A rope sheave pulls up on a lifting frame with 53 kN, a million times over. Its housing must bolt to the top of a box girder and come off again for service. Design the piece between them.

The girder is 220 mm wide: a 6 mm top plate 204 mm wide, flush with the edge of a 16 mm side plate. It is welded shut. The housing's base is 760 x 220 mm and 14 mm thick. From its centre it has twelve 18 mm holes, at 61, 183 and 305 mm either way along the girder and 83 mm either way across. The bolts are M16 x 30. The foot of a rope guard, 300 x 8 mm, is welded upright along the middle of your piece. Eight pieces are needed a year.

The bolts cannot have nuts inside a closed girder, and a 6 mm top plate is too thin for an M16 thread. So the threads go into a separate plate, welded on top.

An M16 x 30 bolt reaches 16 mm past the housing's base. At 18 mm the plate takes that whole length, and the tip stays 2 mm off the girder. The outline follows the base, 760 x 220 mm, with 10 mm corners.

Being as wide as the girder, the plate also reaches the thick side plate. Its lower edge is bevelled by 8 mm all round for a groove weld. Over a perimeter of about 1,960 mm, 53 kN gives only 3.4 MPa on average, which suits a load that repeats a million times.

It is laser-cut from S355 and tapped through. It is welded on from a jig, so that the twelve threads meet the housing.

The model, in OpenSCAD:

```openscad
// Sheave seat.

$fn = 96;

GIRDER_W = 220;
SEAT_L = 760;
SEAT_T = 18;
SEAT_BEVEL = 8;
BASE_BOLTS = [for (y = [-83, 83], i = [0:5]) [122 * (i - 2.5), y]];

radius = 10;
bolt_d = 16;
eps = 0.1;

// A rectangular plate on z = 0, with rounded corners and a bevelled lower edge.
module flat(length, width, thickness, radius, bevel) {
    hull()
        for (x = [-1, 1], y = [-1, 1])
            translate([x * (length / 2 - radius), y * (width / 2 - radius), 0]) {
                cylinder(h = bevel, r1 = radius - bevel, r2 = radius);
                translate([0, 0, bevel])
                    cylinder(h = thickness - bevel, r = radius);
            }
}

difference() {
    flat(SEAT_L, GIRDER_W, SEAT_T, radius, SEAT_BEVEL);
    for (p = BASE_BOLTS)
        translate([p[0], p[1], -eps])
            cylinder(h = SEAT_T + 2 * eps, d = bolt_d);
}
```
